Design the inner base of a touch-free sanitizer head that sits on a 73 mm bottle, 100 a year. Heights are from the bottle's shoulder, and the bottle's axis is the centre. Its 24 mm threaded neck rises 10 mm into a bought screw closure, 27 mm across, from 1.5 to 14.5 mm, with six ribs 1 mm high and 1.5 mm wide. The closure must not turn in this part, and the head must neither lift off nor spin once the bottle is screwed in.

A pump on the axis, centred 45 mm up, has a flat mounting plate, 2 mm thick, its far face 10 mm toward +y, with two 2.2 × 6.5 mm tapping screws at (-14, 59) and (14, 31) in x and height. A battery holder, 37 × 11.3 × 52 mm, must lift out upward. A round housing of 69 mm bore stands on the base, held by two 2.2 × 6.5 mm tapping screws from below, at (30.5, -5) and (-27, -15) in x and y. Expect 100 N sideways at the top, 95 mm up, and spilt alcohol.

The bottle itself can do the fastening. A 1.5 mm ledge surrounds the neck, the closure sits on it, and screwing in the bottle clamps it from below. A sideways 100 N at 95 mm tries to lift the closure with about 100 × 95 / 36 = 264 N, which is only 2 MPa of shear round the ledge.

The closure drops into a short tower from above. Six slots take its ribs against turning, and because they cut right through the wall they leave tongues that spring. Two small barbs snap over the closure and keep it there while the bottle is off.

A 5 mm bulkhead, 10 mm off the axis, carries the pump on one face. On the other a pocket open at the top holds the batteries, its floor 15 mm up and 0.3 mm clear all round. The pump's screws reach 6.5 - 2 = 4.5 mm into the bulkhead. Holes of 4 mm would stop them 0.5 mm short of clamping, so they go right through its 5 mm; the screws' tips still end 0.5 mm short of the battery pocket.

Up to 30.5 mm the closure's way in hollows the bulkhead to 1.2 mm, and one rib slot, 2.1 mm wide, opens into the battery pocket from its floor up. Spilt alcohol drains out of the pocket there but can also splash in, so the bulkhead doesn't shield the batteries.

This much detail at a hundred a year suits printing in PA12. Smoothing and two-pack paint seal it against alcohol.

The part in build123d (millimetres):

```python
"""Head chassis. The bottle and its closure clamp its ledge between them; its bulkhead carries the pump on one side and the cells on the other"""

from build123d import *

DISPENSER_D = 73
NECK = (24, 3, 10)
HEAD_H = 95
HEAD_WALL = 2
SPOUT_H = 14
PUMP_Z = 45
BULKHEAD_Y, HEAD_SCREWS = 10, [(30.5, -5), (-27, -15)]
SUBTRACT = Mode.SUBTRACT


def rod(d, z0, z1, x=0, y=0):
    return Solid.make_cylinder(d / 2, z1 - z0, Plane((x, y, z0)))


def block(x0, x1, y0, y1, z0, z1):
    return Solid.make_box(x1 - x0, y1 - y0, z1 - z0, Plane((x0, y0, z0)))


def turned(profile):
    """The solid of a (radius, z) profile about z."""
    return Solid.revolve(Face(Wire.make_polygon([(r, 0, z) for r, z in profile])), 360, Axis.Z)


def facing(at, way):
    """A place at a point, with its z along a direction."""
    return Plane(origin=at, z_dir=way).location


BASE_T = 3
NECK_COLLAR = 27
COLLAR_H = 14.5
COLLAR_LEDGE = 1.5
COLLAR_PLAY = 0.3
COLLAR_RIBS = 6
COLLAR_RIB_W = 1.5
COLLAR_BARB = 0.6
BULKHEAD_T, HOLDER, HOLDER_Z, HOLDER_PLAY = 5, (37, 11.3, 52), 15, 0.3
HOLDER_Y = BULKHEAD_Y + BULKHEAD_T + HOLDER_PLAY
HEAD_BORE_R = DISPENSER_D / 2 - HEAD_WALL
PUMP_SCREWS = [(-14, PUMP_Z + 14), (14, PUMP_Z - 14)]

pocket_r, slot, way_in, catch = NECK_COLLAR / 2 + COLLAR_PLAY, COLLAR_RIB_W / 2 + COLLAR_PLAY, 2 * COLLAR_H + 1.5, COLLAR_H + COLLAR_PLAY
barbs = turned([(NECK_COLLAR / 2 - COLLAR_BARB, catch), (pocket_r, catch), (pocket_r, COLLAR_H + 2)])
with BuildPart() as chassis:
    add([rod(DISPENSER_D, 0, BASE_T), rod(NECK_COLLAR + 4, 0, COLLAR_H + 2)])
    add(block(-26, 26, BULKHEAD_Y, BULKHEAD_Y + BULKHEAD_T, 0, HEAD_H - SPOUT_H - 4))
    x, back = HOLDER[0] / 2 + HOLDER_PLAY, HOLDER_Y + HOLDER[1] + HOLDER_PLAY
    add(block(-x - 1.6, x + 1.6, BULKHEAD_Y, back + 1.6, 0, HOLDER_Z + 18) & rod(2 * HEAD_BORE_R - 0.8, 0, HEAD_H))
    add(block(-x, x, HOLDER_Y - HOLDER_PLAY, back, HOLDER_Z, HEAD_H), mode=SUBTRACT)  # the cell holder lifts out
    # The closure snaps in from above, with its ribs in slots
    add([rod(2 * pocket_r, COLLAR_LEDGE, way_in), rod(NECK[0] + 2 * COLLAR_PLAY, 0, COLLAR_LEDGE)], mode=SUBTRACT)
    with PolarLocations(0, COLLAR_RIBS, 180 / COLLAR_RIBS):
        add(block(0, pocket_r + 2.2, -slot, slot, COLLAR_LEDGE, way_in), mode=SUBTRACT)
    add(barbs & block(-NECK_COLLAR, NECK_COLLAR, -4, 4, 0, way_in))
    for x, y in HEAD_SCREWS:
        add([rod(2.5, 0, BASE_T, x, y), rod(5, 0, 1.9, x, y)], mode=SUBTRACT)
    # Right through the bulkhead, as the pump's screws reach 4.5 into it
    add([facing((x, BULKHEAD_Y, z), (0, 1, 0)) * rod(1.7, 0, BULKHEAD_T) for x, z in PUMP_SCREWS], mode=SUBTRACT)

result = chassis.part
```
